This is the housing of a 2.5 lb dumbbell plate. Datum: the plate's inner face on its axis; Y up, Z outward, angles from +X.

1. It stands in a well of 89 mm radius; plates repeat every 23 mm. Lowered 2 mm off, it must slip past its outer neighbour.
2. Weight: a steel strip 38 mm wide, rim to rim, Z 10.5 to 20.5, with a 7.5 mm hole at (0, -74) for a lid screw's post.
3. A rail outside is clamped to the strip through 14 mm bosses at (0, 67), (0, 0) and (0, -47). Its cap reaches 6.5 mm back over the top rim, 45 mm wide.
4. A socket fills Z 0 to 10.5, 61 mm wide at the top and narrowing by 4 degrees a side.
5. A lever 15.5 mm wide, at Z 7.8 to 10.3, passes the rim from 24.5 to 38.5 degrees. Its button needs a band of 80 mm radius.
6. A 2 mm lid closes Z 0, with 2.9 mm screws at (±36.5, 70.5) and (0, -74). Its cups sink their heads and reach up to Z 10.5. A strip on the lid, notched for the lever, fills the rim from 11.5 to 52.9 degrees, up to Z 8.85.
7. 40,000 a year.

The steel strip covers only the middle of the plate, so the housing must carry its own rim. I mould it in ABS, 22.5 mm deep, with a 2.5 mm rim and a 2 mm floor.

A fence 0.2 mm from each side of the strip keeps it in place, and eight ribs a side lead the rim's load to it. They are 9.5 mm high and taper from 1.2 to 1.0 mm, which draws cleanly but is thin at the tip.

Two sunken bands on the shoulders give the button its room and keep the outline symmetrical. The lever's slot, 3.2 mm high, is open toward the lid, so the mould needs no slide.

Three posts take the lid's screws, and a rebate 2 mm deep takes its edge. Clearance holes let the rail's bosses reach the steel, so the clamp does not squeeze plastic. At the bottom of the outer edge a 2.5 mm chamfer steers the plate past its neighbour.

The model, in FreeCAD:

```python
"""Left light shell."""

import FreeCAD as App
import Part
from FreeCAD import Vector
from math import acos, cos, degrees, dist, radians, sin, tan

PLATE_T = 22.5
PLATE_R, BAND_R, RIM_CORNER, RIM_EDGE = 89, 80, 2.5, 1.2
BAND, SHOULDERS, STRIP = (10, 54.5), (4, 60.5), (11.2, 53.2)
MARKS, MARK_L, MARK_H = ((11.2, 13.5), (47.7, 49.3)), 9, 0.4
WALL = 2
RIM_WALL = 2.5
LIP = 1.3
DRAFT = 1
PLAY = 0.2
RIM_LEAD, LEAD_SHIFT = 2.5, 5  # a chamfer under each plate steers it past its parked neighbour
SHEET_T = 5
CORE_INSET = 3.3
LIGHT_CORE_W = 38
FLOOR_Z = PLATE_T - WALL
CORE_Z = FLOOR_Z - 2 * SHEET_T
RIB_T, RIB_H, RIB_FOCUS, RIB_ANGLES = 1.2, 9.5, -80, range(-32, 32, 8)  # in the light shells
LID_SCREWS = [(-36.5, 70.5), (36.5, 70.5), (0, -74)]
LID_SCREW = (2.9, 9.5)
LID_POST_D = 6
TONGUE_W = 45
TAPER = 4
SOCKET_RAIL = 8
CAP_L = 6.5
SCREWS = [(0, 67), (0, 0), (0, -47)]
BOSS_D = 14
OPEN, THROW, SLOT_W, STEM_W = 24.5, 14, 3.2, 15.5
LEVER_T = 2.5
LEVER_PLAY = 0.2
LEVER_Z = CORE_Z - LEVER_PLAY - LEVER_T
SEAM_Z = LEVER_Z + LEVER_T / 2


def polar(r, angle, aside=0):
    a = radians(angle)
    return r * cos(a) - aside * sin(a), r * sin(a) + aside * cos(a)


def polygon(corners):
    """The edges through the corners, anticlockwise; a corner's third number is its radius."""
    points = [Vector(c[0], c[1], 0) for c in corners]
    turns = []
    for i, corner in enumerate(corners):
        p = points[i]
        if len(corner) < 3:
            turns.append([p])
            continue
        r = corner[2]
        u = (points[i - 1] - p).normalize()
        v = (points[(i + 1) % len(points)] - p).normalize()
        half = u.getAngle(v) / 2
        middle = p + (u + v).normalize() * (r / sin(half) - r)
        turns.append([p + u * (r / tan(half)), middle, p + v * (r / tan(half))])
    edges = []
    for turn, after in zip(turns, turns[1:] + turns[:1]):
        if len(turn) == 3:
            edges.append(Part.Arc(*turn).toShape())
        edges.append(Part.LineSegment(turn[-1], after[0]).toShape())
    return edges


def prism(outline, z0, z1, taper=0):
    """The outline drawn up or down from z0 to z1, narrowing by the taper."""
    inset = abs(z1 - z0) * tan(radians(taper))
    rise = Vector(0, 0, z1 - z0)

    def inward(edge, at):
        return Vector(0, 0, 1).cross(edge.tangentAt(at))

    corners = []
    for before, edge in zip(outline[-1:] + outline[:-1], outline):
        m, n = inward(before, before.LastParameter), inward(edge, edge.FirstParameter)
        shift = (m + n) * (inset / (1 + m.dot(n)))
        corners.append(edge.valueAt(edge.FirstParameter) + shift + rise)

    walls, far = [], []
    for edge, p, q in zip(outline, corners, corners[1:] + corners[:1]):
        first, last = edge.FirstParameter, edge.LastParameter
        start, end = edge.valueAt(first), edge.valueAt(last)
        if isinstance(edge.Curve, Part.Circle):
            # An arc's wall is part of a cone about the arc's centre
            side = Part.LineSegment(start, p).toShape()
            walls.append(side.revolve(edge.Curve.Center, edge.Curve.Axis, degrees(last - first)))
            half = (first + last) / 2
            middle = edge.valueAt(half) + inward(edge, half) * inset + rise
            far.append(Part.Arc(p, middle, q).toShape())
        else:
            walls.append(Part.Face(Part.makePolygon([start, end, q, p, start])))
            far.append(Part.LineSegment(p, q).toShape())
    ends = [Part.Face(Part.Wire(outline)), Part.Face(Part.Wire(far))]
    solid = Part.makeSolid(Part.makeShell(walls + ends))
    return solid.translated(Vector(0, 0, z0))


def round_top(solid, r):
    top = max(solid.Faces, key=lambda face: face.CenterOfMass.z)
    return solid.makeFillet(r, top.Edges)


def pins(points, d, z0, z1, taper=DRAFT):
    """A round boss or core pin at each point, d across at z0."""
    h = abs(z1 - z0)
    end_r = d / 2 - h * tan(radians(taper))
    return [
        Part.makeCone(d / 2, end_r, h, Vector(x, y, z0), Vector(0, 0, z1 - z0))
        for x, y in points
    ]


def sector(r, a0, a1, z0, z1):
    """A drafted slice of a disc."""
    slice_ = prism(polygon([(0, 0), polar(2 * r, a0), polar(2 * r, a1)]), z0, z1, DRAFT)
    return slice_.common(pins([(0, 0)], 2 * r, z0, z1)[0])


def shoulder(rim_angle, band_angle, inset):
    """The points of the step from the rim to the band: a rounded corner, a line, a rounded corner."""
    side = 1 if rim_angle > band_angle else -1
    length = dist(polar(PLATE_R, rim_angle), polar(BAND_R, band_angle))
    # The step's line lies this far from the centre, square to this angle
    reach = PLATE_R * BAND_R * sin(radians(abs(rim_angle - band_angle))) / length
    square = rim_angle - side * degrees(acos(reach / PLATE_R))
    corners = []
    for radius, r in ((PLATE_R - inset, RIM_CORNER), (BAND_R - inset, -RIM_CORNER)):
        angle = square + side * degrees(acos((reach - inset - r) / (radius - r)))
        x, y = polar(radius - r, angle)
        turns = [polar(r, a) for a in (angle, (angle + square) / 2, square)]
        corners.append([Vector(x + dx, y + dy, 0) for dx, dy in turns])
    return corners[0] + corners[1][::-1]


def plate_outline(inset=0):
    """A disc with a sunken band on each shoulder."""
    rim, band = PLATE_R - inset, BAND_R - inset
    right = shoulder(SHOULDERS[0], BAND[0], inset) + shoulder(SHOULDERS[1], BAND[1], inset)[::-1]
    left = [Vector(-p.x, p.y, 0) for p in reversed(right)]
    bottom, top = Vector(0, -rim, 0), Vector(0, rim, 0)
    outline = []
    for p, middle, after in ((right, top, left), (left, bottom, right)):
        outline += [
            Part.Arc(p[0], p[1], p[2]),
            Part.LineSegment(p[2], p[3]),
            Part.Arc(p[3], p[4], p[5]),
            Part.Arc(p[5], (p[5] + p[6]).normalize() * band, p[6]),
            Part.Arc(p[6], p[7], p[8]),
            Part.LineSegment(p[8], p[9]),
            Part.Arc(p[9], p[10], p[11]),
            Part.Arc(p[11], middle, after[0]),
        ]
    return [curve.toShape() for curve in outline]


def wedge(wider, foot, top=PLATE_R + 5):
    """The outline of the tongue's root, wider by so much a side."""
    low, high = (TONGUE_W / 2 + wider - (PLATE_R - y) * tan(radians(TAPER)) for y in (foot, top))
    return polygon([(-low, foot), (low, foot), (high, top), (-high, top)])


def stem_slot():
    ends = [(BAND_R - 6, OPEN, -1), (BAND_R + 4, OPEN, -1), (BAND_R + 4, OPEN + THROW, 1), (BAND_R - 6, OPEN + THROW, 1)]
    points = [polar(r, angle, side * (STEM_W + 1) / 2) for r, angle, side in ends]
    return prism(polygon(points), SEAM_Z - SLOT_W / 2, SEAM_Z + SLOT_W / 2)


def ribs():
    """A fence on each side of the light core, and a fan of ribs that leads the rim's load to it."""
    fence = LIGHT_CORE_W / 2 + PLAY
    outer = fence + RIB_T
    length = PLATE_R - RIB_FOCUS
    right = [(fence, PLATE_R), (fence, -PLATE_R), (outer, -PLATE_R)]
    for angle in RIB_ANGLES:
        sides = []
        for aside in (-RIB_T / 2, RIB_T / 2):
            x, y = polar(length, angle, aside)
            x += RIB_FOCUS
            root_y = y - (x - outer) * tan(radians(angle))
            sides.append([(outer, root_y, WALL / 4), (x, y)])
        right += sides[0] + sides[1][::-1]
    right.append((outer, PLATE_R))
    left = [(-x, y, *r) for x, y, *r in reversed(right)]
    return [prism(polygon(corners), FLOOR_Z, FLOOR_Z - RIB_H, 0.6) for corners in (right, left)]


room = round_top(prism(plate_outline(RIM_WALL), 0, FLOOR_Z, DRAFT), WALL / 4)
lead = PLATE_R + LEAD_SHIFT - RIM_LEAD - PLATE_T * tan(radians(DRAFT))

shell = round_top(prism(plate_outline(), 0, PLATE_T, DRAFT), RIM_EDGE)
shell = shell.common(pins([(0, LEAD_SHIFT)], 2 * lead, PLATE_T, 0, -45)[0])
for mark in MARKS:
    shell = shell.fuse(sector(BAND_R + MARK_H, *mark, SEAM_Z, SEAM_Z + MARK_L))
shell = shell.cut(room.cut(ribs()))
shell = shell.cut(prism(plate_outline(LIP), 0, WALL, DRAFT))  # rebate for the lid

# Openings for the lid's strip, the stem, the socket and the tongue's cap
cap_z = PLATE_T - CAP_L - PLAY
cap = prism(wedge(PLAY, 0), PLATE_T, cap_z, DRAFT)
cap = cap.cut(pins([(0, 0)], 2 * (PLATE_R - CORE_INSET), PLATE_T, cap_z, -DRAFT)[0])
shell = shell.cut(sector(BAND_R + 1, *STRIP, 0, SEAM_Z))
shell = shell.cut(stem_slot())
shell = shell.cut(prism(wedge(SOCKET_RAIL + 2 * PLAY, 0), 0, CORE_Z + PLAY, DRAFT))
shell = shell.cut(cap)
shell = shell.cut(pins(SCREWS, BOSS_D + 2 * PLAY, PLATE_T, FLOOR_Z))

# Posts for the lid's screws
shell = shell.fuse(pins(LID_SCREWS, LID_POST_D, CORE_Z, FLOOR_Z, -DRAFT))
shell = shell.cut(pins(LID_SCREWS, 0.8 * LID_SCREW[0], CORE_Z, FLOOR_Z, 0.6))

result = shell.removeSplitter()
Part.show(result)
```
